Each side of a robot arm's shoulder needs a cover over its drive or its cables. Depots want a single spare for both sides.

Datum: the arm's pivot axis on the casting's flat seam, x toward the motor axis at x = 150, heights outward. The seam's outline has arcs of 75 mm radius about both axes and a waist 126 mm wide, hollowed to 90 mm radius; straight tangents join the arcs. M4 threads lie at (0, ±67.5) and (150, ±67.5).

On one side a pulley of 34 mm radius stands 16.5 mm high at x = 0, and a motor shaft 21 mm high at x = 150. On the other, a 30 mm cable bundle runs along the x axis from the motor to the pivot; its tie stands 26.5 mm high.

The upper arm swings past outside, 85 mm from the pivot axis. The cover may stand up to 45 mm off the seam. It carries no drive load but gets knocked. Indoors, IP40. 1,600 a year.

At 1,600 a year one injection mould pays, and ABS takes knocks. The outline and the four screw places are symmetric about both centrelines, so the same piece fits left and right.

The cable tie sets the height. The cover is 30 mm high with a 2.5 mm wall, so its inside is at 27.5 mm and clears the tie by 1 mm. The edge rolls over into a flat top that starts about 31 mm in from the outline. Even at the waist that leaves a flat some 64 mm wide over the 30 mm bundle.

Each screw sits in a pocket 9.5 mm wide, room for a 9 mm washer, on a 3 mm ledge that rests on the seam. The pockets run out through the side wall and widen upward. With the tapered skirt, that lets the mould open straight, without slides. The round end keeps to 75 mm radius, 10 mm inside the swinging arm.

The model, in build123d:

```python
"""Shoulder cover."""

import math
from functools import cache
from build123d import *

TOP = Plane.XY
COVER_WALL, COVER_POCKET = 2.5, 9.5
SEAM_Y = 90
COVER_Y = 120
LOBE_R = 75
LOBE_PITCH = 150
WAIST = 63
WAIST_R = 90
LOBE_SCREW_R = 67.5
CLEAR = {3: 3.4, 4: 4.5, 5: 5.5, 6: 6.6, 12: 13.5}


def polar(r, angle, centre=(0, 0)):
    return centre[0] + r * math.cos(math.radians(angle)), centre[1] + r * math.sin(math.radians(angle))


def corners_of(x, y, centre=(0, 0)):
    return [(centre[0] + i * x, centre[1] + j * y) for i, j in ((1, 1), (-1, 1), (-1, -1), (1, -1))]


def round_circles(circles):
    """The wire that runs anticlockwise round circles (x, y, r) on their tangents; r < 0 is a hollow, r = 0 a corner."""
    ways = [math.atan2(b[1] - a[1], b[0] - a[0]) - math.asin((b[2] - a[2]) / math.dist(a[:2], b[:2])) for a, b in zip(circles, circles[1:] + circles[:1])]
    touch = lambda c, way: (c[0] + c[2] * math.sin(way), c[1] - c[2] * math.cos(way))
    edges = []
    for k, c in enumerate(circles):
        come, go = ways[k - 1], ways[k]
        if c[2]:
            sweep = (go - come) % math.tau if c[2] > 0 else -((come - go) % math.tau)
            edges.append(Edge.make_three_point_arc(touch(c, come), touch(c, come + sweep / 2), touch(c, go)))
        edges.append(Edge.make_line(touch(c, go), touch(circles[(k + 1) % len(circles)], go)))
    return Wire(edges)


def hoop(circles):
    """An outline round circles. Every outline is a function of how much it is grown."""
    return lambda grow=0: round_circles([(x, y, r + grow) for x, y, r in circles])


def disc(r, centre=(0, 0)):
    return lambda grow=0: Wire.make_circle(r + grow, Plane((*centre, 0)))


def slot(a, b, r):
    return hoop([(*a, r), (*b, r)])


def stack(outline, levels, plane=TOP, ruled=True):
    """A loft through an outline at levels (height, grow)."""
    return Solid.make_loft([plane.offset(h).location * outline(grow) for h, grow in levels], ruled)


PEANUT = [(0, 0, LOBE_R), (LOBE_PITCH / 2, -WAIST - WAIST_R, -WAIST_R), (LOBE_PITCH, 0, LOBE_R), (LOBE_PITCH / 2, WAIST + WAIST_R, -WAIST_R)]
PEANUT_SCREWS = corners_of(LOBE_PITCH / 2, LOBE_SCREW_R, (LOBE_PITCH / 2, 0))


def crown(height, reach, inset=0):
    """Levels (height, grow) of a cover's edge, which rolls over from its skirt into a flat top."""
    fine = [(math.sin(t) ** 0.8, 1 - math.cos(t) ** 0.62) for t in (k * math.radians(84) / 200 for k in range(201))]
    fine = [((height - inset) * h / fine[-1][0], -inset - (reach - inset) * w / fine[-1][1] - 0.035 * height * h) for h, w in fine]
    run = [0]
    for a, b in zip(fine, fine[1:]):
        run.append(run[-1] + math.dist(a, b))
    return [min(zip(fine, run), key=lambda p: abs(p[1] - run[-1] * k / 9))[0] for k in range(10)]


def screw_pockets(screws, grow=0, low=COVER_WALL + 0.5, high=45):
    """The pockets of a cover's screws (spot, angle at which the pocket opens)."""
    return [stack(slot(spot, polar(22, angle, spot), COVER_POCKET / 2 + grow), [(low, 0), (high, (high - low) * 0.03)]) for spot, angle in screws]


def cover_forms(outside, inside, screws):
    """What the cavity and the core of the mould give: the cover's outside, and its room with the pins for the screws."""
    pins = [stack(disc(CLEAR[4] / 2, spot), [(-1, 0.1), (COVER_WALL + 0.5, 0)]) for spot, _ in screws]
    return outside.cut(*screw_pockets(screws)), [inside.cut(*screw_pockets(screws, COVER_WALL - 0.3, -2)), *pins]


def shell_of(forms):
    with BuildPart() as cover:
        add(forms[0])
        add(forms[1], mode=Mode.SUBTRACT)
    return cover.part


def oval_forms(outline, screws):
    height = COVER_Y - SEAM_Y
    return cover_forms(stack(outline, crown(height, 30), ruled=False), stack(outline, crown(height, 30, COVER_WALL), ruled=False), screws)


@cache
def shoulder_cover_forms():
    return oval_forms(hoop(PEANUT), [(spot, math.copysign(90, spot[1])) for spot in PEANUT_SCREWS])


@cache
def make_shoulder_cover():
    return shell_of(shoulder_cover_forms())


result = make_shoulder_cover()
```
